The steel base of an outdoor package substation needs members that tie its two side rails together. Each base has three.

- The side rails are 160 mm channels of 4 mm steel. Their 80 mm flanges point inward, with 6 mm inside bend radii. Inner web faces are 2424 mm apart, flange tips 2272 mm.
- At two places the upright side of an oil tray lies against the member, from 4 to 150 mm above the base underside. Call that face y = 0.
- The top is level with the rails. A 2 mm partition stands on it at y = 50 to 52 mm, and the edge of a floor plate lands from y = 52 mm outward.
- The third member carries a switchboard and a fitter, 4 kN in all. A cable opening in the floor begins at y = 85 mm and must stay clear.
- Service is at -45 to 40 °C. We need 360 a year.

I size it for 4 kN at mid-span: 4 kN x 2.42 m / 4 = 2.4 kN·m. With its bends, a channel 160 x 80 x 4 has a section modulus of 61 cm³, so it sees 40 MPa. It is laser-cut and folded from S235, which welds readily to the rails.

The web runs the full 2424 mm and meets both rail webs. The flanges stop at 2272 mm, where they butt against the rails' flange tips, so all tops lie level. The bare ends of the web are 140 mm high, which keeps them out of the rails' bend radii. At their root, 2 kN x 76 mm on 13 cm³ gives only 12 MPa.

The flat back faces the tray, so the tray's side can lie against it. The flanges point the other way. At 80 mm they take the partition and leave 28 mm under the floor's edge, yet end 5 mm before the cable opening.

CAD program (OpenSCAD, mm):

```openscad
// Cross member. Its x is the brief's y, and its length lies along y here; z = 0 is the underside of the base.

$fn = 96;

PLATE = 4;
BASE_R = 6;
BASE_BEND = BASE_R + PLATE;
SEAM = 8;  // outside of one side rail's web, from the substation's middle; WALL_X is the other's
WALL_X = 2440;
MODULE_W = WALL_X - SEAM;
BASE_H = 160;
BASE_FLANGE = 80;
eps = 0.01;

// Rectangle from [x0, y0] to [x1, y1] with its two corners at x0 rounded.
module round_backed(x0, x1, y0, y1, r) {
    hull() {
        for (y = [y0 + r, y1 - r])
            translate([x0 + r, y]) circle(r);
        translate([x0 + r, y0]) square([x1 - x0 - r, y1 - y0]);
    }
}

// Folded channel along y: the outside of its web at x = 0, its flanges toward +x.
module base_channel(half) {
    rotate([90, 0, 0])
        linear_extrude(height = 2 * half, center = true)
            difference() {
                round_backed(0, BASE_FLANGE, 0, BASE_H, BASE_BEND);
                round_backed(PLATE, BASE_FLANGE + eps, PLATE, BASE_H - PLATE, BASE_R);
            }
}

module base_web(half) {
    translate([0, -half, BASE_BEND])
        cube([PLATE, 2 * half, BASE_H - 2 * BASE_BEND]);
}

union() {
    base_channel(MODULE_W / 2 - BASE_FLANGE);
    base_web(MODULE_W / 2 - PLATE);
}
```
